This is the white control face of a microphone's 75 mm drum, 200,000 a year, pressed by fingers all evening. From the drum's axis and mid-height, a 1.2 mm circuit board has its front 24 mm forward, with 2.5 mm screw holes 9.35 mm to each side at 16.5 mm up and 17 mm to each side at 9 mm down, and 2.2 mm locating holes 20.5 mm out and 23.5 mm up or down at upper left and lower right; lamps shine on the centre line 11.2 mm down. The board's 2.2 mm tapping screws come from behind and reach 6.3 mm past its front. Six 8 mm keys stand in columns 18.7 mm apart, 15.25 and 0.75 mm up, on a web with 2.2 mm holes 9.35 mm to each side, 8 mm up; two 5.1 mm slider grips move 7 mm about points 9.2 mm to each side, 11.2 mm down, and the end caps' rims, 36 mm in inner radius, begin 26.75 mm up and down. The speaker's grille wraps the rest of the drum and starts 0.1 mm beyond 43° to each side of the front.

Everything here faces forward, so I mould it in white ABS in a polished tool that opens forward, with all holes along the pull. The shell is 2 mm thick, follows the drum at 37.5 mm radius and spans 43° to each side, which makes it 51 mm wide.

Four 4.4 mm bosses with blind 1.7 mm pilots reach back to the board and take screws from behind, so no screw marks the face. Two 1.8 mm pins pass through the board's locating holes.

Ribs 1.2 mm thick stand 1.1 mm beyond the upper and lower edges and lie 0.2 mm behind the caps' rims, so those edges cannot lift. The ribs' ends nearest the centre line are cut along the pull, 7.5 mm from that line; square to the curve, they would trap 0.2 mm of the tool behind the shell.

Keys get 0.3 mm of play all round. The slider slots are 12.6 x 5.6 mm, which leaves about 0.2 mm at each end of travel. Two 2 mm pegs are heat-staked into 3.2 mm heads over the keys' web. A tube leads the lamps' light to a spot where the wall is 1 mm, thin enough to glow.

The part in OpenSCAD (millimetres):

```openscad
// Panel.

$fn = 96;
DRUM_FN = 360;  // for what is round about the drum's axis
EPS = 0.01;

WALL = 2;
PLAY = 0.2;  // running play between mouldings
VESTIGE = 0.5;  // room for what is left of a gate
SEAM = 0.1;  // gap at joints that show
DRAFT = 0.6;
DRUM_R = 37.5;
LIP_Z = 26.75;  // the caps' rims
LIP_R = 36;
DECK_Z = 28.25;  // the chassis's ends
TOP_Z = 30.75;
WRAP_Z = LIP_Z - SEAM;
PANEL_ANGLE = 43;  // to each side of the front
PANEL_R = DRUM_R - WALL;  // inside
TONGUE_R = LIP_R - PLAY;  // ribs under the caps' rims
TONGUE_T = 1.2;
TONGUE_ANGLES = [12, 36];
TONGUE_X = 7.5;  // their inner ends are cut here along the pull; radial ends would be undercut
KEY_D = 8;
KEY_X = 18.7;
KEY_PITCH = 14.5;
KEYS_Z = 8;
KEYS = [for (k = [0:5])  // previous, play, louder, next, record, quieter
    [KEY_X * (k % 3 - 1), KEYS_Z + KEY_PITCH * (0.5 - floor(k / 3))]];
WEB_T = 1;
KEY_PLAY = 0.3;
PEG_X = KEY_X / 2;  // heat stakes
PEG_D = 2;
PEG_HEAD_D = 3.2;
PEG_HEAD_H = 0.8;
PEG_SEAT_Y = -32.6;
SLOT_X = 9.2;
SLOT_Z = -11.2;
SLOT_L = 12.6;
SLOT_W = 5.6;
LAMP_L = 6.4;  // a tube leads the lamps' light to a thin spot in the panel
LAMP_W = 3.4;
LAMP_SKIN = 1;
LAMP_GAP = 1.5;
BOARD_Y = -24;
BOARD_T = 1.2;
BOARD_BACK = BOARD_Y + BOARD_T;
BOARD_SCREWS = [for (side = [-1, 1], p = [[PEG_X, 16.5], [17, -9]])
    [side * p[0], p[1]]];  // through chassis and board into the panel
BOARD_PINS = [for (side = [-1, 1]) [side * 20.5, side * 23.5]];  // they set the board on the panel
PIN_D = 1.8;
PILOT_D = 1.7;
BOSS_D = 4.4;

staked = true;

// Puts children at y, with x to the right and z up; they extrude toward the front.
module facing(y) {
    translate([0, y, 0]) rotate([90, 0, 0]) children();
}

// A tube about the drum's axis, to trim what follows the panel.
module curved(outer, inner) {
    linear_extrude(2 * TOP_Z, center = true)
        difference() {
            circle(outer, $fn = DRUM_FN);
            circle(inner);
        }
}

// A wall about the drum's axis, between two angles from the front.
module arc(outer, t, h, from, to) {
    rotate([0, 0, from - 90])
        rotate_extrude(angle = to - from, $fn = DRUM_FN)
            translate([outer - t, -h / 2]) square([t, h]);
}

// A round that narrows by taper; it can start early by over.
module drafted(d, h, taper = 0, over = 0) {
    translate([0, 0, -over])
        cylinder(h = h + over, r1 = d / 2 + over * tan(taper), r2 = d / 2 - h * tan(taper));
}

// An upright slot, l long over its round ends.
module slot(l, w, h, taper = 0, over = 0) {
    hull()
        for (side = [-1, 1])
            translate([0, side * (l - w) / 2, 0]) drafted(w, h, taper, over);
}

// A key is round on the drum, so narrower as seen from the front.
function key_radii(x, grow = 0) =
    [KEY_D / 2 * sqrt(1 - pow(x / DRUM_R, 2)) + grow, KEY_D / 2 + grow];

// The head of a heat stake, or the length of peg that it is formed from.
module peg(staked, x) {
    d = staked ? PEG_HEAD_D : PEG_D;
    h = PEG_HEAD_H * pow(PEG_HEAD_D / d, 2);
    facing(PEG_SEAT_Y) translate([x, KEYS_Z, -h]) cylinder(h = h, d = d);
}

module tongues() {
    difference() {
        for (start = [TONGUE_ANGLES[0], -TONGUE_ANGLES[1]], side = [-1, 1])
            translate([0, 0, side * LIP_Z])
                arc(TONGUE_R, TONGUE_T, 2 * (DECK_Z - LIP_Z - VESTIGE),
                    start, start + TONGUE_ANGLES[1] - TONGUE_ANGLES[0]);
        facing(0)
            linear_extrude(DRUM_R) square([2 * TONGUE_X, 2 * TOP_Z], center = true);
    }
}

module wrap() {
    difference() {
        union() {
            arc(DRUM_R, WALL, 2 * WRAP_Z, -PANEL_ANGLE, PANEL_ANGLE);
            tongues();
        }
        facing(BOARD_Y) {
            for (key = KEYS)
                translate(key)
                    linear_extrude(DRUM_R) scale(key_radii(key[0], KEY_PLAY)) circle(1);
            for (x = [-SLOT_X, SLOT_X])
                translate([x, SLOT_Z]) slot(SLOT_L, SLOT_W, DRUM_R);
        }
    }
}

// bosses, pins and lamp tube
module supports() {
    intersection() {
        union() {
            facing(BOARD_Y)
                for (p = BOARD_SCREWS)
                    translate(p) drafted(BOSS_D, DRUM_R + BOARD_Y, -DRAFT);
            facing(BOARD_BACK)
                for (p = BOARD_PINS)
                    translate([-p[0], p[1]]) drafted(PIN_D, DRUM_R + BOARD_Y, -DRAFT);
            facing(BOARD_Y - LAMP_GAP)
                translate([0, SLOT_Z])
                    slot(LAMP_L + 2 * WEB_T, LAMP_W + 2 * WEB_T, DRUM_R + BOARD_Y, -DRAFT);
        }
        curved(DRUM_R - WALL / 4, WALL);
    }
}

module pilots() {
    intersection() {
        facing(BOARD_Y)
            for (p = BOARD_SCREWS)
                translate(p) drafted(PILOT_D, DRUM_R + BOARD_Y, DRAFT, EPS);
        curved(PANEL_R + PLAY, WALL);
    }
}

module panel() {
    difference() {
        union() {
            wrap();
            supports();
        }
        facing(BOARD_Y - LAMP_GAP)
            translate([0, SLOT_Z])
                slot(LAMP_L, LAMP_W, DRUM_R + BOARD_Y - LAMP_GAP - LAMP_SKIN, DRAFT, EPS);
        pilots();
    }
    for (x = [-PEG_X, PEG_X]) {
        facing(PEG_SEAT_Y)
            translate([x, KEYS_Z]) drafted(PEG_D, WALL + 0.5, over = EPS);
        peg(staked, x);
    }
}

panel();
```
